- Closes the service opening under the pump of a tracked demolition machine. A fitter takes it off to reach the pump's hoses.
- Datum: centre of the opening, on the underside of the 6 mm tub floor.
- Opening: 320 mm along the machine by 220 mm across, corner radius 30 mm.
- Eight M8 threads in the floor, at 58 and 174 mm either side of centre lengthwise, and 124 mm either side crosswise.
- The ground is 80 mm below the floor. Nothing inside lies within 60 mm above it.
- It meets dust, splashes and scraping rubble. It doesn't have to carry the machine; a dent is acceptable.
- 150 a year.

This is a cover that will be scraped and now and then dented, so a flat plate is enough. I cut it by laser from 3 mm S355. Ribs or a pressed dish would cost work and ground clearance, and the 60 mm of free space above lets the plate dent without touching a hose.

The plate measures 376 × 276 mm, so it laps the opening by 28 mm all round. The screws sit in the middle of that lap, 14 mm from both the opening and the plate's edge. Eight 9 mm holes give the M8 screws half a millimetre of play each way, which helps someone lying under the machine. The corners are rounded to 14 mm so that they don't catch hands or rubble.

The model, in FreeCAD:

```python
"""Belly hatch. The origin is the centre of the opening on the floor's underside; x runs along the machine and z points down, toward the ground."""

import FreeCAD as App
import Part
from FreeCAD import Vector


def grid(xs, ys):
    return [(x, y) for x in xs for y in ys]


def both(v):
    return -v, v


CLEAR = {4: 4.5, 5: 5.5, 6: 6.6, 8: 9, 10: 11, 12: 13.5, 16: 17.5}
HATCH = (320, 220)
HATCH_LAP = 28
HATCH_SCREWS = grid((-174, -58, 58, 174), both(124))
GUARD_T = 3


def oblong(x0, x1, y0, y1, r, height):
    box = Part.makeBox(x1 - x0, y1 - y0, height, Vector(x0, y0, 0))
    return box.makeFillet(r, [e for e in box.Edges if e.BoundBox.ZLength > height / 2])


def holes(points, d, start, end):
    return [Part.makeCylinder(d / 2, end - start, Vector(x, y, start)) for x, y in points]


hatch = oblong(*both(HATCH[0] / 2 + HATCH_LAP), *both(HATCH[1] / 2 + HATCH_LAP), 14, GUARD_T)
hatch = hatch.cut(holes(HATCH_SCREWS, CLEAR[8], -1, GUARD_T + 1))

result = hatch
Part.show(result)
```
